Restaurant guests take their dishes from this tray, which a robot carries. Staff lift it out to wash it. About 100 a year, plus spares.

- It rests on a flat rubber mat inside a metal holder. The holder's upright lips are 420 x 290 mm apart, face to face, and stand 10 mm above the mat; they must keep the tray from sliding.
- Flat area for dishes: at least 360 x 240 mm.
- Load: 10 kg of crockery. A guest may lean on the front edge with 200 N.
- Spilt soup should stay in it.
- Fingers must get under the edge to lift it without tools.
- Crockery scrapes it daily, and wear shouldn't show.

It is a shallow dish at low volume, so vacuum forming in a simple hollow tool suits it. I use ABS, coloured right through and left unpainted, because crockery would scratch a coating off.

The holder fixes the outside: the walls lean out by 20 degrees and measure about 416.5 x 286.5 mm at the top of the lips. This leaves about 1.7 mm on each side, enough to drop the tray in and little enough to stop it sliding. The same slope releases it from the tool. Inside, about 399 x 269 mm stays flat.

At 31 mm high it holds a spill. The rim runs 10 mm outward to 450 x 320 mm, stiffens the edge and leaves 18 mm above the holder's lips for fingers. The wall is 2.5 mm; the mat backs the floor, so the crockery doesn't bend it. A router trims the rim after forming.

By itself, the tray doesn't bear a guest's lean unless it is well loaded. 200 N on the front edge press 25 mm outside the flat of the floor and tip it with 5 N m; the empty tray, about 0.4 kg, resists with only 0.6 N m. With less than about 3.4 kg of crockery in the middle it tips over the front lip and can spill hot soup on the guest. So I ask the holder's designer for two spring clips on the rear lip, 240 mm apart, that reach 4 mm over the tray's rear rim and let go at 20 to 25 N each. The holder must get them before it is made, and no tray goes out to guests without them. 16 N in all are needed there, so either clip is enough when a guest leans near a corner. The rim suits them: its top is flat for 8 mm, and the 1.7 mm that the tray can slide forward still leaves over 2 mm under each clip. Its edge stands 15 mm behind the lip's inner face, and its top 21 mm above the lip. Staff press the rear edge down until it snaps in, and pull it free by hand, one clip after the other.

The model, in FreeCAD:

```python
"""Tray."""

import math

import FreeCAD as App
import Part
from FreeCAD import Vector

TRAY = (450, 320, 34)
TRAY_H = 31
TRAY_WALL = 2.5
TRAY_RIM = 10
TRAY_SLOPE = 20

rim_z, lean = TRAY_H - TRAY_WALL, math.tan(math.radians(TRAY_SLOPE))
top = TRAY_RIM + TRAY_WALL * math.tan(math.radians(45 - TRAY_SLOPE / 2))
outer_r = TRAY[2] - TRAY_RIM
inner_r = TRAY[2] - top

# Wall section, measured outwards from the centre of a corner
points = [
    Vector(0, 0, 0),
    Vector(outer_r - rim_z * lean, 0, 0),
    Vector(outer_r, 0, rim_z),
    Vector(TRAY[2], 0, rim_z),
    Vector(TRAY[2], 0, TRAY_H),
    Vector(inner_r, 0, TRAY_H),
    Vector(inner_r - rim_z * lean, 0, TRAY_WALL),
    Vector(0, 0, TRAY_WALL),
]
section = Part.Face(Part.makePolygon(points + points[:1]))

# The section runs round the four corners and along the sides between them
x, y = TRAY[0] / 2 - TRAY[2], TRAY[1] / 2 - TRAY[2]
corners = [Vector(x, y, 0), Vector(-x, y, 0), Vector(-x, -y, 0), Vector(x, -y, 0)]
floor = Part.makeBox(2 * x, 2 * y, TRAY_WALL, Vector(-x, -y, 0))
walls = []
for i, corner in enumerate(corners):
    profile = section.copy()
    profile.Placement = App.Placement(corner, App.Rotation(Vector(0, 0, 1), 90 * i))
    walls.append(profile.revolve(corner, Vector(0, 0, 1), 90))
    walls.append(profile.extrude(corners[i - 1] - corner))
tray = floor.multiFuse(walls).removeSplitter().Solids[0]


def dish_edges(shape, z):
    """The edges of the dish at height z, without the outer edges of the rim."""
    return [
        e for e in shape.Edges
        if all(
            abs(v.Z - z) < 1e-4
            and abs(v.X) < TRAY[0] / 2 - 1
            and abs(v.Y) < TRAY[1] / 2 - 1
            for v in e.Vertexes
        )
    ]


for z, radius in (
    (0, 7),
    (TRAY_WALL, 7 - TRAY_WALL),
    (rim_z, 3),
    (TRAY_H, 3 + TRAY_WALL),
):
    tray = tray.makeFillet(radius, dish_edges(tray, z))

result = tray
Part.show(result)
```
